- Holds an aluminium deck, 6 mm thick, over a steel base plate, 8 mm thick, at the front of a mobile robot.
- The faces are 146 mm apart, and other supports share the deck, so length matters more than strength.
- Both plates have a 9 mm hole on the post's axis, for an M8 screw tightened to about 10 kN. The screws reach 12 mm beyond the base plate and 10 mm beyond the deck.
- The deck's alloy yields at about 190 MPa.
- Load: about 300 N up or down, when the tower above is pushed sideways.
- Indoors, over damp floors.
- 6,000 a year.

The 300 N hardly matters: on the section left round a thread it is about 2 MPa. The screw's clamping force on the soft deck sets the diameter.

At 16 mm, with a 0.5 mm chamfer, the end bears on a ring from 9 to 15 mm, which is 113 mm². That makes 10,000 / 113 = 88 MPa. A 12 mm post would leave 31 mm² and press with over 300 MPa, so the deck would sink and the screw come loose.

Round bar in free-cutting steel suits a part that is only faced, drilled and tapped. The facing sets the 146 mm. Threads are 14 mm deep in 18 mm holes, so neither screw touches bottom. Both ends are alike, and the post cannot go in upside down. It is zinc plated against damp.

The part in CadQuery (millimetres):

```python
"""Post."""

import cadquery as cq

SKIRT_Z = 36
DECK_Z = 182
POST_D, POST_THREAD = 16, 14

POST_L = DECK_Z - SKIRT_Z
POST_DRILL = POST_THREAD + 4
TAP_DRILL, TAP_RUNOUT = {3: 2.5, 4: 3.3, 5: 4.2, 6: 5, 8: 6.8}, POST_DRILL - POST_THREAD


def blind_threads(body, end, d, depth):
    body = body.faces(end).workplane().hole(d, depth)
    return body.faces(end).workplane().hole(TAP_DRILL[d], depth + TAP_RUNOUT)


length = POST_L

post = cq.Workplane("XY").circle(POST_D / 2).extrude(length).edges("%CIRCLE").chamfer(0.5)
for end in ("<Z", ">Z"):
    post = blind_threads(post, end, 8, POST_THREAD)

result = post
```
